- The top end of an aircraft's landing leg. It joins the leg's tube to a socket on the body, and a crew member screws it in and out by hand.
- Datum: the socket's end face, 22 mm across, on the leg's axis.
- Socket: smooth bore of 16.9 mm behind a lead-in 1.5 mm long and 18 mm wide at its mouth; M16 x 1 thread from 3.5 to 20.5 mm deep.
- An O-ring 14.5 x 1.5 mm must drag in the smooth bore, so that vibration can't loosen the leg.
- Tube: carbon, 18 mm outside and 16 mm inside, starting 20 mm from the datum.
- The foot is 346 mm from the datum, and the leg leans 25°. A laden landing at 1.5 m/s bends the joint with an estimated 93 N·m and must leave no lasting bend.
- Outdoors; 1,200 a year.

Bending at the O-ring's groove decides this part. The groove's root is 14.5 mm and the bore 9 mm, so the section modulus is 255 mm³ and 93 N·m gives 365 MPa. 6061 yields near 275 MPa; 7075-T6 holds to about 500.

It is turned in two chuckings, and the flutes are milled afterwards. The stud is 17.5 mm long with 14 mm of thread, and stops 3 mm short of the thread's end in the socket. The groove leaves a gap of 1.2 mm for a 1.5 mm ring, a squeeze of 20 %. A land of 16.7 mm, 1.5 mm long, keeps the ring beyond the socket's lead-in, where it would lose its squeeze.

The grip is 27 mm across and 20 mm long, with twelve shallow flutes for wet fingers. The tube butts against it and is bonded over a spigot of 15.9 mm, 28 mm long. From 4 mm past the datum the bore opens to 12 mm to save mass.

The model, in build123d:

```python
"""Leg ferrule. The datum lies at z = 0, and z runs down the leg, toward the foot."""

from build123d import *

GLUE = 0.1  # on the diameter of a bonded tube
GROOVE_W = 2
FLUTE_R = 3
FLUTE_DEPTH = 0.7
LEG_M = 16
LEG_STUD = 17.5
LEG_SEAL_ROOT, LEG_SEAL_D = 14.5, 16.9  # an O-ring in the thread's relief keeps the leg from shaking loose
LEG_LEAD_L = 1.5
LEG_SEAL_DEPTH, LEG_LAND_D = LEG_LEAD_L + GROOVE_W, LEG_SEAL_D - 0.2  # a land on the ferrule keeps the ring beyond the lead-in
FERRULE_D, FERRULE_L, FERRULE_SPIGOT, FERRULE_BORE = 27, 20, 28, 9
FERRULE_FLUTES, FERRULE_FLUTE_R = 12, 4
UPPER_LEG = (18, 16)


def chamfered(points):
    """A contour of (r, z) or (r, z, chamfer) as plain corners."""
    out = []
    for k, p in enumerate(points):
        if len(p) == 2:
            out.append(p)
            continue
        for q in (points[k - 1], points[(k + 1) % len(points)]):
            way = (Vector(q[:2]) - Vector(p[:2])).normalized() * p[2]
            out.append((p[0] + way.X, p[1] + way.Y))
    return out


def outline(points, radius=0):
    """A polygon with its corners rounded."""
    with BuildSketch() as sketch:
        twice_area = sum(a[0] * b[1] - b[0] * a[1] for a, b in zip(points, [*points[1:], points[0]]))
        Polygon(*(points if twice_area > 0 else points[::-1]), align=None)
        if radius:
            fillet(sketch.vertices(), radius)
    return sketch.sketch


def half_section(points):
    return Plane.XZ * outline(chamfered(points))


UP = (Align.CENTER, Align.CENTER, Align.MIN)


def flute_radius(d, cutter=FLUTE_R):
    return d / 2 - FLUTE_DEPTH + cutter


FERRULE = [
    (FERRULE_BORE / 2, -LEG_STUD), (LEG_M / 2, -LEG_STUD, 0.8), (LEG_M / 2, -LEG_SEAL_DEPTH), (LEG_SEAL_ROOT / 2, -LEG_SEAL_DEPTH), (LEG_SEAL_ROOT / 2, -LEG_LEAD_L),
    (LEG_LAND_D / 2, -LEG_LEAD_L), (LEG_LAND_D / 2, 0), (FERRULE_D / 2, 0, 1.5), (FERRULE_D / 2, FERRULE_L, 1),
    ((UPPER_LEG[1] - GLUE) / 2, FERRULE_L), ((UPPER_LEG[1] - GLUE) / 2, FERRULE_L + FERRULE_SPIGOT, 0.6), (FERRULE_BORE / 2 + 1.5, FERRULE_L + FERRULE_SPIGOT), (FERRULE_BORE / 2 + 1.5, 4), (FERRULE_BORE / 2, 4),
]

with BuildPart() as ferrule:
    revolve(half_section(FERRULE), Axis.Z)
    with PolarLocations(flute_radius(FERRULE_D, FERRULE_FLUTE_R), FERRULE_FLUTES):
        Cylinder(FERRULE_FLUTE_R, FERRULE_L, align=UP, mode=Mode.SUBTRACT)

result = ferrule.part
```
